This part ties a wheel's bearing, brake, ball joints and steering together. Datum is the wheel axis; "forward" means toward the brake.

- Bearing housing on the outer face: spigot 56 mm, flange 104 mm, four M8 screws on an 86 mm circle at 45 degrees.
- Brake caliper, outer face: two M8 screws, 62 mm forward and 42 mm up and down.
- Ball joint ears, inner face: steel, 58 mm wide, from 60 to 70 mm above and below. The upper is centred 7 mm back, the lower 7 mm forward.
- Steering arm, inner face: steel, 10 mm thick, at axis height, 46 to 76 mm back.
- Wheel encoder, inner face: two M4 screws, 36 mm forward and back.

Rim bore: 296 mm. Cornering pushes the lower ball joint (100 mm below the axis, 27 mm inboard of the inner face) 2 kN outward and 1.5 kN down. Road spray. 120 a year, for all four corners.

All the neighbours meet two parallel faces, so a flat plate is enough: S355, 8 mm thick, laser cut. S355 welds well to the ears and arm.

- **Outline:** 36 mm each way at the ears, because half an ear is 29 mm and it is shifted by 7. It reaches 78 mm back, just past the arm's weld, and 14 mm past the caliper screws. The whole plate is about 154 x 156 mm, well inside the rim.
- **One part for four corners:** the outline and holes are symmetrical above and below the axis, so the plate is turned over for the other side.
- **Holes:** 56.4 mm for the spigot, 9 mm for the M8 screws. The two encoder holes are tapped M4.
- **Strength:** at the lower edge of the housing's flange, 2 kN x 48 mm + 1.5 kN x 31 mm = 143 N m act on the plate. The ear that brings them in is 58 mm wide and only 8 mm away, so no more than 58 x 8 mm is counted. That is about 230 MPa, and S355 yields at 355 MPa.

It is tumbled, and coated after welding with the threads and the seats of housing, caliper and M8 screw heads masked: paint under them would creep and slacken the screws.

The model, in CadQuery:

```python
"""Upright web. x points to the caliper; turned over, it serves the other side."""

import cadquery as cq

CLEAR = {3: 3.4, 4: 4.5, 5: 5.5, 6: 6.6, 8: 9, 10: 11, 12: 13}  # ISO 273 medium, but M12 fine
WEB_T = 8
WEB_HOLE = 56.4
EAR_T = 10
EAR_Z = 60
HOUSING_CIRCLE = 86
CALIPER_LUG, WHEEL_ENCODER_Y = (62, 42), 36
SIDES = (-1, 1)


def mirrored(half):
    """Corners on one side of the x axis, and their mirror images."""
    return [*half, *((x, -y) for x, y in half[::-1])]


CALIPER_SCREWS = [(CALIPER_LUG[0], s * CALIPER_LUG[1]) for s in SIDES]
WHEEL_ENCODER_SCREWS = [(s * WHEEL_ENCODER_Y, 0) for s in SIDES]

top = EAR_Z + EAR_T + 8
web = (
    cq.Workplane("XY")
    .polyline(mirrored([(CALIPER_LUG[0] + 14, CALIPER_LUG[1] + 14), (36, top), (-36, top), (-78, 16)]))
    .close()
    .extrude(WEB_T / 2, both=True)
)
web = web.edges("|Z").edges(">X").fillet(12)
web = web.edges("|Z").edges(">Y or <Y").fillet(8)
web = web.edges("|Z").edges("<X").fillet(10)

result = (
    web.faces(">Z")
    .workplane(origin=(0, 0, 0))
    .hole(WEB_HOLE)
    .polarArray(HOUSING_CIRCLE / 2, 45, 360, 4)
    .hole(CLEAR[8])
    .pushPoints(CALIPER_SCREWS)
    .hole(CLEAR[8])
    .pushPoints(WHEEL_ENCODER_SCREWS)
    .hole(4)
)
```
